The front third of a tracked carrier's deck is a removable lid over the motors and electronics. Its opening is 529 mm wide and runs from the hull's end face, the datum, to the next lid at 500.5 mm. Seven M6 screws hold it: at 16 mm on the mid-line and 177 mm each side of it, and at 125 and 350 mm, 254.5 mm each side; a foam seal lies under its edge. Two cross tubes, 25 mm wide, are glued beneath at 170 and 330 mm and carry up to 1,500 N of payload, while an M12 aerial stands on the mid-line at 62 mm and an M12 cable gland at 112 mm, 112 mm to the left. Three aluminium angles, 20 x 20 x 1.5 mm and 430 mm long, are glued beneath as well: one 239 mm each side of the mid-line, and one across the lid at 480 mm. It lives outdoors, one person lifts it off for service, and 30 are needed a year.

One person lifts this lid, so weight counts. In 2 mm aluminium 5052 the sheet weighs about 1.4 kg; in steel it would be 4.1 kg. The payload goes into the cross tubes, and the sheet bridges the 135 mm between them.

It is a flat laser-cut blank, 527 x 495.5 mm with 3 mm corner radii. That leaves 1 mm at each side and at the next lid, and 4 mm at the hull's end. A folded rim would get in the way of the seal, so there is none. The glued angles keep the edges flat on the seal instead, above all at the next lid, where there are no screws.

The screw holes are 6.6 mm, which takes up small errors of a welded hull. Both fittings get 12.4 mm holes. The aerial has to stand outside, because metal all round would shield it. Powder coating protects the sheet, with the glue areas masked so that the adhesive grips metal.

The model, in CadQuery:

```python
"""Front lid."""

import cadquery as cq

SIDES = (1, -1)  # right, left
CLEAR = {3: 3.4, 4: 4.5, 5: 5.5, 6: 6.6, 8: 9, 10: 11}  # ISO 273 medium clearance holes
hull_x = 267  # outer face of each hull wall
wall_t = 2.5
sheet_t = 2  # the lid, and the hull's end sheet
tube = 20
lid_l = 500
lid_gap = 1
lid_r = 3
lid_end_y = 16
lid_end_pitch = 177
lid_side_ys = (125, 350, 530)
inner_x = hull_x - wall_t
rail_x = inner_x - tube / 2
gland_at = (-112, 112)
gland_hole = 12.4
aerial_at = (0, 62)
aerial_hole = 12.4
lid_end_holes = [(k * lid_end_pitch, lid_end_y) for k in (-1, 0, 1)]
end_lid_holes = lid_end_holes + [(s * rail_x, y) for s in SIDES for y in lid_side_ys[:2]]
lid_w = 2 * (inner_x - lid_gap)
end_lid_span = (2 * sheet_t, lid_l - lid_gap / 2)
span = end_lid_span
holes = end_lid_holes
fittings = ((gland_at, gland_hole), (aerial_at, aerial_hole))

part = (
    cq.Workplane("XY")
    .moveTo(0, sum(span) / 2)
    .rect(lid_w, span[1] - span[0])
    .extrude(sheet_t)
    .edges("|Z")
    .fillet(lid_r)
    .faces(">Z")
    .workplane(origin=(0, 0, 0))
    .pushPoints(holes)
    .hole(CLEAR[6])
)
for at, d in fittings:
    part = part.pushPoints([at]).hole(d)

result = part
```
